A full tank on the drone weighs 87 N (8 kg of solution, and about 0.9 kg of tank and fittings) and needs something to stand in. Datum: on the tank's floor, midway along it in y and 9.75 mm outboard of its middle in x; x points away from the aircraft's body, z up.

- Tank foot: x = −61.5 to 42, y = ±71, corners R7, sides upright, bottom edge rounded R6.5. Its floor has M6 threads at (24, ±50).
- Fittings, 26 mm across, hang from the floor at (22, 12) and (−38, 0). On the other side of the aircraft the first is at (22, −12), and one part must serve both.
- Two hanging rods end at z = 1, at x = −1.3, y = ±97.1, with M5 threads.
- A pump bracket is clamped under the same two points, its face at z = −3.

At full thrust the aircraft pulls 2 g, so count on 174 N. Fertiliser will spill on it. 1,000 a year.

I make a tray with an ear at each end and mould it in PA6-GF30, which doesn't corrode under spilt fertiliser.

The floor is 3 mm thick and the rim 22 mm high, enough to hold the tank's foot sideways. There is 0.4 mm of clearance at the bottom, opening by 1°, so the tank drops in easily.

The ears fill the 4 mm between rod and bracket. Each carries 87 N about 22 mm from the rim, or 1.9 N m. On a 30 × 4 mm section that alone would be 24 MPa, and two gussets up to the rim stiffen it further. Their roots have a 1 mm radius, and the tray's inside corner 1.5.

A slot, 28 mm wide and symmetric about y = 0, passes the first fitting at either +12 or −12, and a 28 mm round hole passes the other, so the same tray works on both sides. Two 6.6 mm holes let M6 screws hold the tank down.

The model, in build123d:

```python
"""Cradle."""

import math
from collections import namedtuple
from build123d import *

SUB = Mode.SUBTRACT
ON_FLOOR = (Align.CENTER, Align.CENTER, Align.MIN)


def sind(a):
    return math.sin(math.radians(a))


def cosd(a):
    return math.cos(math.radians(a))


def tand(a):
    return math.tan(math.radians(a))


SIDE_ROOT, SIDE_SWEEP, SIDE_REACH = (157, 128), 26, 626  # clamp face, angle to x, clamp face to rotor
END_ROOT, END_REACH = 137, 488
FOLD_TILT = 22
Arm = namedtuple("Arm", "name x y heading reach fold spin blades")  # fold: its way, from the arm's left toward down; spin: 1 is anticlockwise
ARMS = [  # neighbours turn opposite ways, as a hexacopter's mixer expects
    Arm("front", 0, -END_ROOT, 270, END_REACH, 90, -1, 0),
    Arm("front right", SIDE_ROOT[0], -SIDE_ROOT[1], -SIDE_SWEEP, SIDE_REACH, FOLD_TILT, 1, 70),
    Arm("rear right", SIDE_ROOT[0], SIDE_ROOT[1], SIDE_SWEEP, SIDE_REACH, 180 + FOLD_TILT, -1, 110),
    Arm("rear", 0, END_ROOT, 90, END_REACH, 90, 1, 0),
    Arm("rear left", -SIDE_ROOT[0], SIDE_ROOT[1], 180 - SIDE_SWEEP, SIDE_REACH, -FOLD_TILT, -1, 70),
    Arm("front left", -SIDE_ROOT[0], -SIDE_ROOT[1], 180 + SIDE_SWEEP, SIDE_REACH, 180 - FOLD_TILT, 1, 110),
]


def at_root(along, across, arm=ARMS[2]):
    """A point of an arm's root, in plan."""
    return arm.x + along * cosd(arm.heading) - across * sind(arm.heading), arm.y + along * sind(arm.heading) + across * cosd(arm.heading)


def outline(corners, inset=0.0, least=0.4):
    """A face in XY from corners (x, y, radius), anticlockwise, drawn in by inset."""
    points, ends = [Vector(c[0], c[1]) for c in corners], []
    for k, p in enumerate(points):
        u, v = (p - points[k - 1]).normalized(), (points[(k + 1) % len(points)] - p).normalized()
        turn = math.atan2(u.cross(v).Z, u.dot(v))
        inward = (Vector(-u.Y, u.X) + Vector(-v.Y, v.X)).normalized()
        p, side = p + inward * (inset / math.cos(turn / 2)), math.copysign(1, turn)
        r = max(corners[k][2] - side * inset, least) if len(corners[k]) > 2 and corners[k][2] else 0
        reach = r * abs(math.tan(turn / 2))
        ends.append((p - u * reach, p + inward * (side * r * (1 / math.cos(turn / 2) - 1)), p + v * reach))
    edges = []
    for k, (a, middle, b) in enumerate(ends):
        if (a - b).length > 1e-6:
            edges.append(Edge.make_three_point_arc(a, middle, b))
        if (b - (c := ends[(k + 1) % len(ends)][0])).length > 1e-6:
            edges.append(Edge.make_line(b, c))
    return Face(Wire(edges))


def box(x0, x1, y0, y1, r=0):
    return [(x0, y0, r), (x1, y0, r), (x1, y1, r), (x0, y1, r)]


def mirrored_x(right):
    """Corners of an outline that is symmetric about the y axis, from its right half."""
    return [*right, *[(-c[0], *c[1:]) for c in reversed(right)]]


def drafted(corners, z0, z1, draft=0.0, inset=0.0, mode=Mode.ADD, on=Plane.XY):
    """An outline raised from z0 to z1, leaning in by the draft angle."""
    first = on.offset(z0) * outline(corners, inset)
    if draft:
        return loft([first, on.offset(z1) * outline(corners, inset + abs(z1 - z0) * tand(draft))], ruled=True, mode=mode)
    return extrude(first, z1 - z0, dir=on.z_dir, mode=mode)


def post(spots, d, z0, z1, draft=0.0, mode=Mode.ADD, on=Plane.XY):
    """Round bosses or holes, d across at z0, narrowing toward z1 by the draft angle."""
    way, high = on.z_dir * math.copysign(1, z1 - z0), abs(z1 - z0)
    with Locations(*[Plane(on.from_local_coords((x, y, z0)), z_dir=way) for x, y in spots]):
        if draft:
            Cone(d / 2, d / 2 - high * tand(draft), high, align=ON_FLOOR, mode=mode)
        else:
            Cylinder(d / 2, high, align=ON_FLOOR, mode=mode)


ALONG_X = Plane.YZ  # sketches in (y, z), raised along +x


def break_top(part, size, end=-1, rounded=True):
    """Rounds or chamfers the rim of the highest face (end = 0: the lowest)."""
    rim = part.faces().sort_by(Axis.Z)[end].outer_wire().edges()
    return fillet(rim, size) if rounded else chamfer(rim, size)


def inside_corners(part):
    """The edges at which two faces of a moulding meet in a notch."""
    sides = {}
    for face in part.faces():
        for edge in face.edges():
            sides.setdefault(edge, []).append(face)
    notches = ShapeList()
    for edge, faces in sides.items():
        a, b = (face.normal_at(edge @ 0.5) for face in (faces[0], faces[-1]))
        if a.get_angle(b) > 70 and part.solid().is_inside(edge @ 0.5 + (a - b) * 0.05):
            notches.append(edge)
    return notches


BOLT_S, BOLT_Y = (-8, -32), 30.5
TANK_X = 164.5
TANK_R = 7
TANK_HALF, WELL_OUT, WELL_Y = 61.5, 42, 71  # the tank's foot: its faces toward -x and +x, and half its length
OUTLET = (22, 12)
SENSOR = (-38, 0)
TANK_BOSSES = [(24, -50), (24, 50)]
HANGER_AT = at_root(BOLT_S[0], -BOLT_Y)
HANGER_X = HANGER_AT[0] - TANK_X
HANGER_Y = HANGER_AT[1]
CRADLE_T, CRADLE_H, CRADLE_EAR, CRADLE_ROOT = 3, 22, 1, 1  # CRADLE_ROOT: the radius at the roots of ears and gussets
HANGER_SCREWS = [(HANGER_X, -HANGER_Y), (HANGER_X, HANGER_Y)]
CRADLE_PLAN = box(-TANK_HALF, WELL_OUT, -WELL_Y, WELL_Y, TANK_R)

with BuildPart() as cradle:
    drafted(CRADLE_PLAN, -CRADLE_T, CRADLE_H, 1, -3.7)
    drafted(box(HANGER_X - 15, HANGER_X + 15, -HANGER_Y - 10, HANGER_Y + 10, 8), -CRADLE_T, CRADLE_EAR, 2)
    with BuildPart() as gussets:
        for x in (HANGER_X - 10, HANGER_X + 10):
            drafted(box(x - 1.3, x + 1.3, -HANGER_Y - 7, HANGER_Y + 7), 0, CRADLE_H - 1, 1)
        drafted(mirrored_x([(HANGER_Y + 6, 0), (HANGER_Y + 6, 2), (WELL_Y + 2, CRADLE_H - 2)]), -40, 40, mode=Mode.INTERSECT, on=ALONG_X)
    fillet([e for e in inside_corners(cradle.part) if e.length > CRADLE_T], CRADLE_ROOT)
    with BuildPart(mode=SUB) as well:
        drafted(CRADLE_PLAN, 0, CRADLE_H, -1, -0.4)
        break_top(well, CRADLE_T / 2, 0)
    post(HANGER_SCREWS, 5.5, CRADLE_EAR, -CRADLE_T, -1, SUB)
    for x, y in (OUTLET, SENSOR):  # the ports pass through freely; the slot serves left and right
        drafted(box(x - 14, x + 14, -y - 14, y + 14, 14), -CRADLE_T, 0, mode=SUB)
    post(TANK_BOSSES, 6.6, -CRADLE_T, 0, mode=SUB)

result = cradle.part
```
